One pinion design serves two joints of a welding robot, so 800 are needed a year.

- Teeth: module 1.5, 20°, 22 teeth, to run with hardened wheels of 108 teeth at centre distances of 97.5 and 97.55 mm.
- In the waist, the wheel is 14 mm wide and the pinion turns at up to 3,500 rpm.
- In the forearm drive, a 14 mm wheel and a sprung 6 mm gear lie side by side, 20 mm in all. Peak torque on the pinion is 19.4 N m, and the springs add 0.42 kN at the teeth.
- Both shafts are 16 mm thick and 19 mm long from their shoulder, with a 5 × 5 × 14 mm parallel key and an M5 thread in the end for a screw and a 20 mm washer.
- Runs in grease.

The forearm drive is the harder duty. At the pitch radius of 16.5 mm the torque gives 1.18 kN, and with the springs 1.60 kN. On the 14 mm wheel face that makes 1,600 / (14 × 1.5 × 0.33) ≈ 230 MPa at the tooth root. Case-hardened 16MnCr5 bears that and gives a hard flank over a tough core.

The width is 20 mm: it covers both gears of the split pair, and it stands 1 mm past the shaft's end, so the end washer clamps the pinion and not the shaft.

The blank is turned to 36 mm across and hobbed. Each tooth is thinned by 0.04 mm for backlash. The keyway is broached right through, which needs no run-out, and 4 mm of steel remains between its corners and the tooth roots. After hardening the 16 mm bore is ground, because it centres the teeth.

CAD program (build123d, mm):

```python
"""Pinion."""

import math
from functools import cache
from build123d import *

CENTRE = (0, 0)
LEAD = 0.5


def polar(radius, angle, about=CENTRE):
    return about[0] + radius * math.cos(math.radians(angle)), about[1] + radius * math.sin(math.radians(angle))


def both(size):
    return -size, size


MODULE = 1.5
PINION_TEETH = 22
PINION_WIDTH = 20
PINION_BORE = 16
KEY = 5
KEYWAY_TOP = PINION_BORE / 2 + 2.3  # DIN 6885
BACKLASH = 0.04
WAY = {"+X": (1, 0, 0), "-X": (-1, 0, 0), "+Y": (0, 1, 0), "-Y": (0, -1, 0), "+Z": (0, 0, 1), "-Z": (0, 0, -1)}


def plane(axis, level):
    return {"X": Plane.YZ.offset(level), "Y": Plane.XZ.offset(-level), "Z": Plane.XY.offset(level)}[axis]


def corners(*points):
    """The outline of a polygon whose corners (u, v, radius) are rounded."""
    if sum(a[0] * b[1] - a[1] * b[0] for a, b in zip(points, points[1:] + points[:1])) < 0:
        points = points[::-1]
    arcs = []
    for before, (u, v, r), after in zip(points[-1:] + points[:-1], points, points[1:] + points[:1]):
        come, go = math.atan2(v - before[1], u - before[0]), math.atan2(after[1] - v, after[0] - u)
        turn = (go - come + math.pi) % math.tau - math.pi
        r = math.copysign(r, turn)
        arcs.append((*polar(r / math.cos(turn / 2), math.degrees(come + turn / 2) + 90, (u, v)), r))
    return [arc for arc, following in zip(arcs, arcs[1:] + arcs[:1]) if math.dist(arc, following) > 0.001]


def oblong(us, vs, r=0):
    return corners((us[0], vs[0], r), (us[1], vs[0], r), (us[1], vs[1], r), (us[0], vs[1], r))


def sketch(outline):
    with BuildSketch() as drawn:
        if len(outline) == 1:
            with Locations(outline[0][:2]):
                Circle(outline[0][2])
        else:
            pairs = list(zip(outline, outline[1:] + outline[:1]))
            out = [math.degrees(math.atan2(b[1] - a[1], b[0] - a[0]) - math.acos((a[2] - b[2]) / math.dist(a[:2], b[:2]))) for a, b in pairs]
            with BuildLine():
                for k, (a, b) in enumerate(pairs):
                    if a[2]:
                        sweep = (out[k] - out[k - 1]) % 360 - 360 * (a[2] < 0)
                        ThreePointArc(*(polar(a[2], out[k - 1] + sweep * f, a) for f in (0, 0.5, 1)))
                    Line(polar(a[2], out[k], a), polar(b[2], out[k], b))
            make_face()
    face = drawn.face()
    return face if face.normal_at().Z > 0 else -face


def prism(axis, outline, start, end):
    with BuildPart() as part:
        extrude(plane(axis, start) * sketch(outline), end - start, dir=WAY["+" + axis])
    return part.part


def turned(*profile):
    """A solid about z from its half section (diameter, z)."""
    with BuildPart() as part:
        with BuildSketch(Plane.XZ):
            with BuildLine():
                Polyline(*[(d / 2, z) for d, z in profile], close=True)
            make_face()
        revolve(axis=Axis.Z)
    return part.part


def toothed(blank, module, teeth):
    """Cuts involute teeth of 20 degrees into a blank; one tooth stands on +x."""
    pitch = module * teeth / 2
    base, root, tip = pitch * math.cos(math.radians(20)), pitch - 1.25 * module, pitch + 1.05 * module

    def involute(r):
        return math.tan(math.acos(base / r)) - math.acos(base / r)

    def half(r):
        return math.degrees((math.pi * module / 2 - BACKLASH) / (2 * pitch) + involute(pitch) - involute(max(r, base)))

    low, step = max(base, root), 360 / teeth
    with BuildSketch() as gap:
        with BuildLine():
            for flank in (lambda r: polar(r, half(r)), lambda r: polar(r, step - half(r))):
                ThreePointArc(flank(low), flank(pitch), flank(tip))
                if low > root:
                    Line(flank(root), flank(low))
            Line(polar(root, half(root)), polar(root, step - half(root)))
            Polyline(polar(tip, half(tip)), polar(tip + module, step / 2), polar(tip, step - half(tip)))
        make_face()
    with BuildPart() as gear:
        add(blank)
        with BuildSketch():
            with PolarLocations(0, teeth):
                add(gap.sketch)
        extrude(amount=blank.bounding_box().max.Z, dir=WAY["+Z"], mode=Mode.SUBTRACT)
    return gear.part


def collar(d, bore, length, edge=LEAD):
    """Outside and inside profile of a plain ring with broken edges."""
    return ([(d - 2 * edge, 0), (d, edge), (d, length - edge), (d - 2 * edge, length)],
            [(bore + 2 * edge, 0), (bore, edge), (bore, length - edge), (bore + 2 * edge, length)])


def lathed(outside, inside):
    return turned(*outside, *inside[::-1])


PINION = collar(MODULE * (PINION_TEETH + 2), PINION_BORE, PINION_WIDTH)


def keyway(length):
    return prism("Z", oblong((0, KEYWAY_TOP), both(KEY / 2)), 0, length)


@cache
def make_pinion():
    with BuildPart() as pinion:
        add(toothed(lathed(*PINION), MODULE, PINION_TEETH))
        add(keyway(PINION_WIDTH), mode=Mode.SUBTRACT)
    return pinion.part


result = make_pinion()
```
